Two of these arms, one each side, hold the front idler of a rubber track and slide to tension it, 10 mm forward and 30 back. Measured back from the idler's axis, a 20 mm thick cross-piece joins the arms at 134 to 154; a frame plate with openings 65 high and 13 wide guides them at 202 to 214; a second guide with openings 65 high lies at 349 to 361. Two M10 bolts come through slots in the frame at 283, 18 above and 18 below the axis, and clamp the outer arm. The idler's fixed axle is held by an M12 bolt. When the machine climbs a kerb the idler is pushed up with 10.8 kN, shared by both arms. The arms live in mud; 240 a year, and left and right should be one part.

An arm pushed up at its tip and held by two guides is a beam on edge. Its worst place is the front guide, with the track at its tightest: 5.4 kN × 212 mm = 1.14 kN m. A section of 12 × 64 has 8,192 mm³, so it sees 140 MPa. Laser-cut S355 plate of 12 mm gives that, and leaves 1 mm of play in the openings.

The arm runs 380 mm back from the axis. After 10 mm of forward travel it still reaches right through the second guide, so the guides take the couple and the clamp bolts only hold the setting.

The front end is a half circle of 32 mm radius round a 13.5 mm hole for the axle's bolt. Two M10 threads lie 283 back, 18 above and below the middle. The plate is symmetrical and every one is tapped, so the same piece serves in all four places.

CAD program (OpenSCAD, mm):

```openscad
// Fork plate.

$fn = 96;

CLEAR_12 = 13.5;  // ISO 273 medium
HEAVY = 12;
IDLER_X = 632;
IDLER_Z = 210;
CLAMP_X = 349;
CLAMP_ZS = [IDLER_Z - 18, IDLER_Z + 18];
FORK_H = 64;
FORK_TAIL = 252;

module plate() {
    rotate([90, 0, 0])
        linear_extrude(height = HEAVY, center = true)
            difference() {
                union() {
                    translate([FORK_TAIL - IDLER_X, -FORK_H / 2])
                        square([IDLER_X - FORK_TAIL, FORK_H]);
                    circle(d = FORK_H);
                }
                circle(d = CLEAR_12);
                for (z = CLAMP_ZS)
                    translate([CLAMP_X - IDLER_X, z - IDLER_Z])
                        circle(d = 10);
            }
}

plate();
```
